This panel closes the front of an eight-sided wooden television cabinet, 300 a year, and carries about 1.6 kg of motor, disc and controls on a steel plate against its back. Positions are in mm from the octagon's centre, seen from the front: the walls' inner faces lie 162.5 out and their covering ends at 172, and its cut edge must be hidden; a biconvex lens, 100 across with an 8.5 bulge, sits behind a window at (0, 103), its ring screwed at (±63, 87 and 119). The plate arrives with its controls nutted on, nuts forward and up to 2.4 thick: a 9.5 bush at (0, −78) and 11.9 bushes at (±59, −117), whose levers end in 6 mm balls 5.5 low; M5 screws hold it at (0, 15) and (±20.5, −147), and small wiring screws enter from behind at (−101, −30), (−109, −30), (−129.5, 35), (−82, −8) and (−94, −58).

The panel is both the show face and the mounting for everything in front, so I use 9 mm mahogany-faced plywood, routed from the back in one set-up. A step 325 mm across flats locates the eight walls. Outside it a 3 mm rim runs out to 350 mm, 3 mm beyond the covering, and hides its edge.

The window is 72 mm square with 8 mm corners. Behind it a recess 96 mm across and 5 mm deep takes the lens's bulge, and the lens rests on the recess's edge. That leaves a 4 mm lip in front.

Pockets 3 mm deep, 34 mm wide at the knob and 22 mm at the switches, make room for the nuts, so the steel plate lies flat on the wood. A 7 mm notch below each switch hole lets the ball through as the plate goes in. The pilot holes are 7 mm deep and stop 2 mm short of the face.

CAD program (FreeCAD, mm):

```python
"""Front panel."""

from math import cos, radians, sin
import FreeCAD as App
import Part
from FreeCAD import Vector

SIDES = 8
CORNER = 360 / SIDES
MITRE = CORNER / 2
APOTHEM = 175
RIM = 3  # the panels' rims are this thick and stand this far beyond the covering
FRONT_T = 9
WALL_T = 9
COVER_T = 0.5
SHELL = APOTHEM - RIM - COVER_T
INSIDE = SHELL - WALL_T
WINDOW, WINDOW_R, WINDOW_Z = 72, 8, 103
PILOT_22 = 1.5
PILOT_29 = 2
CLEAR_M5 = 5.5
PILOT_DEEP = 7
KNOB_Z = -78
TOGGLES = [(-59, -117), (59, -117)]
CHASSIS_SCREWS = [(0, 15), (-20.5, -147), (20.5, -147)]
RHEOSTAT_HOLE = 10
TOGGLE_HOLE = 12.2
TOGGLE_REACH = 11
TOGGLE_TILT = 30
TOGGLE_DROP, BALL_NOTCH_D = TOGGLE_REACH * sin(radians(TOGGLE_TILT)), 7  # a notch lets the ball through the panel
RHEOSTAT_POCKET_D, TOGGLE_POCKET_D, POCKET_DEEP = 34, 22, 3  # room in the panel for the nuts, and air round the rheostat's bush
LENS_SEAT_D = 96
LENS_SEAT_DEEP = 5
RING_SCREWS = [(x, y) for x in (-63, 63) for y in (-16, 16)]
CAPACITOR_AT = (-105, 35)
CAPACITOR_EAR_X = 24.5
STRIP_PITCH = 8
STRIP_SCREW_X = (-STRIP_PITCH / 2, STRIP_PITCH / 2)
MOTOR_STRIP_AT = (-105, -30)
CLIP_SCREW_X = 10
PANEL_CLIPS_AT = [(-72, -8), (-84, -58)]


def octagon(apothem):
    radius = apothem / cos(radians(MITRE))
    angles = [radians(MITRE + i * CORNER) for i in range(SIDES)]
    points = [Vector(radius * cos(a), radius * sin(a), 0) for a in angles]
    return Part.Face(Part.makePolygon(points + points[:1]))


def wiring_pilots():
    """Diameter and places, seen from behind: for the motor's terminal strip, then for its capacitor and the clips."""
    strip = [(dx - MOTOR_STRIP_AT[0], MOTOR_STRIP_AT[1]) for dx in STRIP_SCREW_X]
    capacitor = (CAPACITOR_EAR_X - CAPACITOR_AT[0], CAPACITOR_AT[1])
    return [(PILOT_22, strip), (PILOT_29, [capacitor] + [(CLIP_SCREW_X - x, z) for x, z in PANEL_CLIPS_AT])]


window = Part.makeBox(WINDOW, WINDOW, FRONT_T, Vector(-WINDOW / 2, WINDOW_Z - WINDOW / 2, 0))
uprights = [e for e in window.Edges if abs(e.Vertexes[0].Z - e.Vertexes[1].Z) > FRONT_T / 2]
window = window.makeFillet(WINDOW_R, uprights)

panel = octagon(APOTHEM).extrude(Vector(0, 0, RIM))
panel = panel.fuse(octagon(INSIDE).extrude(Vector(0, 0, FRONT_T))).removeSplitter()
panel = panel.cut(window)

holes = [
    (RHEOSTAT_HOLE, FRONT_T, [(0, KNOB_Z)]),
    (RHEOSTAT_POCKET_D, POCKET_DEEP, [(0, KNOB_Z)]),
    (TOGGLE_HOLE, FRONT_T, TOGGLES),
    (TOGGLE_POCKET_D, POCKET_DEEP, TOGGLES),
    (BALL_NOTCH_D, FRONT_T, [(x, y - TOGGLE_DROP) for x, y in TOGGLES]),
    (CLEAR_M5, FRONT_T, CHASSIS_SCREWS),
    (LENS_SEAT_D, LENS_SEAT_DEEP, [(0, WINDOW_Z)]),  # the lens seats on this edge
    (PILOT_29, PILOT_DEEP, [(x, WINDOW_Z + y) for x, y in RING_SCREWS]),
]
for d, places in wiring_pilots():
    holes.append((d, PILOT_DEEP, places))

for d, deep, places in holes:
    for x, y in places:
        panel = panel.cut(Part.makeCylinder(d / 2, deep, Vector(x, y, FRONT_T - deep)))

result = panel.removeSplitter()
Part.show(result)
```
